Please design the lid that closes the underside of a robot's foot and carries its power inlet. Datum: the foot's axis.

- **Foot:** a round recess 120.4 mm across and 3.5 mm deep, with M3 threads on a 110.6 mm circle at 22.5° and every 90° on. The lid must stay above the mounting face, screw heads included. It is bedded in sealant for IP54.
- **Inlet board:** four M3 standoffs, 4.2 mm across, on a 52 × 42 mm pattern. The long side lies along the 225° direction, and the pattern's centre is 12 mm behind the axis.
- **Cable clamp:** two such standoffs, 42 mm out along 225° and 18 mm apart across it. The clamp takes the pull on a 10 mm supply cable.

The lid comes off only for service. Annual need: 1,000.

A flat disc does the job, so it is laser cut from 3 mm 5052 sheet, then countersunk in a jig and tumbled.

The thickness follows from the recess: 3 mm in 3.5 leaves the lid 0.5 mm clear of the mounting face, while 4 mm sheet would stand proud and lift the foot. It is also thick enough to sink an M3 countersunk head, about 1.9 mm deep, completely.

The disc is 119.8 mm across. The 0.3 mm gap all round takes sealant and the laser's tolerance. The countersinks end about 1 mm inside the rim.

Six 4.2 mm holes take pressed-in standoffs, four for the board and two for the clamp. Board and clamp thus sit on the loose lid, where the cable can be plugged and clamped before the foot is closed.

The part in CadQuery (millimetres):

```python
"""Base cover."""

import cadquery as cq

STANDOFF_D = 4.2
M3 = 3
M3_CLEAR = 3.4
COVER_R = 60.2
COVER_T = 3
COVER_CIRCLE = 55.3
INLET_ANGLE = 225
CLEAT_X = 42
CLEAT_PITCH = 18
INLET_PITCH = (52, 42)
INLET_BACK = 12

underside = cq.Workplane(cq.Plane(origin=(0, 0, 0), xDir=(1, 0, 0), normal=(0, 0, -1)))
inlet_plane = cq.Workplane("XY", origin=(0, 0, COVER_T)).transformed(rotate=(0, 0, INLET_ANGLE))

post_places = [(i * INLET_PITCH[0] / 2 - INLET_BACK, j * INLET_PITCH[1] / 2) for i in (-1, 1) for j in (-1, 1)]
cleat_places = [(CLEAT_X, way * CLEAT_PITCH / 2) for way in (1, -1)]

cover = cq.Workplane("XY").circle(COVER_R - 0.3).extrude(COVER_T)

# base screws, countersunk from the underside
cover = (
    cover.copyWorkplane(underside)
    .polarArray(COVER_CIRCLE, -22.5, 360, 4)
    .cskHole(M3_CLEAR, 2.24 * M3 + 0.2, 90)  # ISO 10642
)

# inlet posts and cable cleat
cover = (
    cover.copyWorkplane(inlet_plane)
    .pushPoints(post_places + cleat_places)
    .hole(STANDOFF_D)
)

result = cover
```
